- One of the two side members of a belt-driven linear module, used level as a transfer beam and upright as a lift.
- Datum: the module's centreline and its lower face. The member's inner face is 68 mm from the centreline. Flat plates lie on it below and above, 80 mm apart.
- End plates close the module at 0 and 790 mm. Each holds this member by two M8 screws, 88 mm from the centreline, 20 and 60 mm above the lower face.
- Plates, brackets and sensors fix to its lower, upper and outer faces with M6 screws, at places that are set during assembly.
- Load: a 5 kg carriage up to 230 mm beyond the nearest support. The beam's other support is 253 mm behind that one.
- 48 a year.

Fixings that are set during assembly call for slots all along rather than drilled holes. A standard 40 x 80 extrusion in 6063-T6 has six 8 mm slots: one in each narrow face and two in each wide face. It fills the 80 mm between the plates, and its two core bores lie just where the end screws come.

The bores are 6.8 mm, the tapping size for M8, so I only saw the bar to 790 mm, tap 22 mm deep at each end and anodise it.

Stiffness is ample. The section has about 0.97 x 10⁶ mm⁴ upright, so the carriage's 50 N at 230 mm bends a pair of profiles, which also give between their two supports, by 50 x 230² x (253 + 230) / (3 x 70,000 x 1.94 x 10⁶) = 0.0031 mm.

CAD program (build123d, mm):

```python
"""Profile."""

from collections import namedtuple
from functools import cache
from math import cos, radians, sin, tan
from build123d import *

PROFILE_W = 40
PROFILE_H = 80
PROFILE_L = 790
SLOT_Z, CORE_D = (20, 60), 6.8
Metric = namedtuple("Metric", "pitch clear head key flats nut")
METRIC = {3: Metric(0.5, 3.4, 5.5, 2.5, 5.5, 2.4), 4: Metric(0.7, 4.5, 7, 3, 7, 3.2), 5: Metric(0.8, 5.5, 8.5, 4, 8, 4.7),
          6: Metric(1, 6.6, 10, 5, 10, 5.2), 8: Metric(1.25, 9, 13, 6, 13, 6.8), 10: Metric(1.5, 11, 16, 8, 16, 8.4),
          12: Metric(1.75, 13.5, 18, 10, 18, 10.8), 16: Metric(2, 17.5, 24, 14, 24, 14.8)}
DRILL_POINT = 140
UP = (0, 0, 1)
DOWN = (0, 0, -1)
CUT = Mode.SUBTRACT
Drilling = namedtuple("Drilling", "kind d at face depth through sink seat pitch")


def on(point, face=UP):
    """A place at the point, with z along the face's normal."""
    return Plane(origin=point, z_dir=face).location


def level(points, z):
    return [(x, y, z) for x, y in points]


def polar(d, count, start=0):
    return [(d / 2 * cos(radians(start + 360 * k / count)), d / 2 * sin(radians(start + 360 * k / count))) for k in range(count)]


def shape(corners, mode=Mode.ADD):
    area = sum(a[0] * b[1] - a[1] * b[0] for a, b in zip(corners, corners[1:] + corners[:1]))
    Polygon(*(corners if area > 0 else corners[::-1]), align=None, mode=mode)


def pierce(d, points):
    with Locations(*points):
        Circle(d / 2, mode=CUT)


def spun(profile):
    """The solid that a profile of (radius, z) sweeps about z."""
    return Solid.revolve(Face(Wire.make_polygon([(r, 0, z) for r, z in profile])), 360, Axis.Z)


def drill(p, kind, d, points, face, depth, through=False, sink=0, seat=None, pitch=0, tip=DRILL_POINT):
    """Holes into the face with that normal. sink: the countersink's diameter; seat: a counterbore's diameter and depth."""
    r = d / 2
    if seat:
        profile = [(seat[0] / 2, 0), (seat[0] / 2, -seat[1]), (r, -seat[1])]
    else:
        profile = [(sink / 2, 0), (r, r - sink / 2)] if sink else [(r, 0)]
    profile.append((r, -depth))
    floor = depth
    if not through and kind != "flat":
        core, further = {"tap": (r - pitch / 2, 2 * pitch), "ream": (r - 0.1, 1), "drill": (r, 0)}[kind]
        profile += [(core, -depth), (core, -depth - further)] if further else []
        floor += further + core / tan(radians(tip / 2))
    cutter = spun([(0, 0), *profile, (0, -floor)])
    add([on(point, face) * cutter for point in points], mode=CUT)
    p.holes = getattr(p, "holes", []) + [Drilling(kind, d, point, face, depth, through, sink, seat, pitch) for point in points]


def tapped(p, m, points, face, depth, through=False, pitch=None):
    drill(p, "tap", m, points, face, depth, through, pitch=pitch or METRIC[m].pitch)


def done(p, outline=None):
    """The finished solid, which carries its features for the machine programs."""
    part = p.part
    for feature in ("holes", "slots", "flanges", "outside", "inside", "keyway", "stock", "threads"):
        setattr(part, feature, getattr(p, feature, []))
    part.outline = outline and outline.sketch.face()
    part.threads = part.threads + [{"male": False, "d": h.d, "pitch": h.pitch, "from": list(h.at), "to": list(Vector(h.at) - Vector(h.face) * h.depth)}
                                   for h in part.holes if h.kind == "tap"]
    return part


def profile_section():
    """Outline and hollow of the 40 x 80 profile with six 8 mm slots."""
    w, h = PROFILE_W / 2, PROFILE_H / 2
    flank = [(4.1, 0), (4.1, 4), (10, 4), (10, 7), (4.5, 12.5)]
    slot = [(-a, depth) for a, depth in flank] + flank[::-1]
    corner = [(w - 2 + 2 * cos(radians(a)), h - 2 + 2 * sin(radians(a))) for a in (0, 30, 60, 90)]
    half = [(x, -y) for x, y in corner[::-1]] + [(w - depth, z - h + a) for z in SLOT_Z for a, depth in slot] + corner + [(-a, h - depth) for a, depth in slot]
    hollow = [(5, -13), (11, -7.5), (17, -7.5), (17, 7.5), (11, 7.5), (5, 13)]
    return half + [(-x, -y) for x, y in half], hollow + [(-x, -y) for x, y in hollow]


@cache
def make_profile():
    """Drawn on end: z runs along the module from its end at 0. x = y = 0 is the middle of the section, 88 from the module's centreline and 40 above its lower face."""
    outline, hollow = profile_section()
    cores = [(0, z - PROFILE_H / 2) for z in SLOT_Z]
    with BuildPart() as p:
        with BuildSketch():
            shape(outline)
            shape(hollow, CUT)
            pierce(CORE_D, cores)
        extrude(amount=PROFILE_L)
        p.stock = {"type": "polygon", "outline": outline, "holes": [hollow, *([(x, y + middle) for x, y in polar(CORE_D, 24)] for _, middle in cores)]}
        tapped(p, 8, level(cores, 0), DOWN, 22)
        tapped(p, 8, level(cores, PROFILE_L), UP, 22)
    return done(p)


result = make_profile()
```
